- Holds the oil-level glass on the end of a vacuum pump's oil box, and shows the highest and lowest oil level.
- Datum: the middle of the recess in the box, which lies at shaft height; y up.
- Recess: 35.1 × 144.6 mm, 9 mm deep, corners of 4.3 mm radius. M5 threads in its floor at y = ±62.5 mm. Nothing should stand out of it.
- Glass: 24 × 102 × 3 mm with round ends. It must touch no metal. On the box's side it rests on an O-ring that holds it 0.2 mm off the floor.
- A second O-ring, 2 mm cord on an 18 × 96 mm oval, lies in front of the glass.
- Visible opening: 10 × 88 mm. Levels at y = 32 and −35.5 mm.
- 3,000 a year.
- Load: 0.5 bar gauge behind the glass, 0.05 × 1,660 mm² = 83 N.

The glass must be clamped evenly yet never touch metal, so the frame lands on the box and only rubber presses the glass. A stiff frame with many cored shapes in its back suits pressure die casting: A380, painted.

The room for the glass is 3.4 mm deep, which leaves 0.2 mm in front of the 3 mm glass and 0.2 mm behind. The O-ring groove is 1.4 mm deeper. With the gap, the 2 mm cord has 1.6 mm and is squeezed by 20%, however hard the screws are tightened.

The frame is 9 mm thick and lies flush in its recess. The M5 heads sink into 6 mm deep counterbores and stand on 3 mm of metal. Four pockets beside the screws keep the ends from being solid lumps.

The window is 10 mm wide and flares to 16 mm at the front, so the level can be read from the side. Two grooves, 1 mm wide and 0.5 mm deep, mark the levels and cannot wear off like print.

CAD program (CadQuery, mm):

```python
"""Bezel. Lands on the box, and clamps the glass between two O-rings, so that it touches no metal."""

import cadquery as cq

CLEAR_M5 = 5.5
SQUEEZE = 0.8  # rubber as fitted, against its free thickness
CORD, GROOVE_W = 2, 2.5  # O-rings that lie in face grooves
GROOVE_DEPTH = SQUEEZE * CORD
BEZEL_W, BEZEL_L, SIGHT_SCREW = 34.5, 144, 62.5
WINDOW_W, WINDOW_L = 10, 88
BEZEL_T, BEZEL_SEAT, GLASS_W, GLASS_T, GLASS_GAP, GLASS_RING_W = 9, 3, 24, 3, 0.2, 18
GLASS_ROOM, GLASS_GROOVE = GLASS_T + 2 * GLASS_GAP, GROOVE_DEPTH - GLASS_GAP
SIGHT_SCREWS = [(0, -SIGHT_SCREW), (0, SIGHT_SCREW)]
LEVEL_MARKS = (32, -35.5)


def window(width, z0, z1, angle):
    """The window's slot, set at z0 and drawn to z1, narrowing by the angle."""
    return (
        cq.Workplane("XY", origin=(0, 0, z0))
        .slot2D(WINDOW_L - WINDOW_W + width, width, 90)
        .extrude(z1 - z0, taper=angle)
    )


outline = cq.Sketch().rect(BEZEL_W, BEZEL_L).vertices().fillet(4)
bezel = cq.Workplane("XY").placeSketch(outline).extrude(BEZEL_T, taper=1.6)

# From the back: room of the glass, O-ring groove, window, screw holes and four pockets.
floor = GLASS_ROOM + GLASS_GROOVE
groove = window(GLASS_RING_W + GROOVE_W + 0.1, GLASS_ROOM, floor, 5).cut(
    window(GLASS_RING_W - GROOVE_W + 0.1, floor, GLASS_ROOM, 5)
)
screws = cq.Workplane("XY").pushPoints(SIGHT_SCREWS).circle((CLEAR_M5 + 0.5) / 2).extrude(BEZEL_SEAT, taper=5)
pockets = (
    cq.Workplane("XY")
    .rarray(22, 2 * (SIGHT_SCREW - 1), 2, 2)
    .slot2D(8 + 5.5, 5.5, 90)
    .extrude(5.5, taper=5)
)
bezel = (
    bezel.cut(window(GLASS_W + 1, 0, GLASS_ROOM, 5))
    .cut(groove)
    .cut(window(WINDOW_W + 0.9, 0, BEZEL_T - 2.5, 4))
    .cut(screws)
    .cut(pockets)
)

# From the front: flare of the window, screw heads and level marks.
front = cq.Workplane("XY", origin=(0, 0, BEZEL_T))
heads = front.pushPoints(SIGHT_SCREWS).circle(10 / 2).extrude(BEZEL_SEAT - BEZEL_T, taper=4)
marks = front.pushPoints([(0, y) for y in LEVEL_MARKS]).rect(BEZEL_W, 1).extrude(-0.5)
bezel = bezel.cut(window(WINDOW_W + 6, BEZEL_T, BEZEL_T - 2.5, 50)).cut(heads).cut(marks)

result = bezel
```
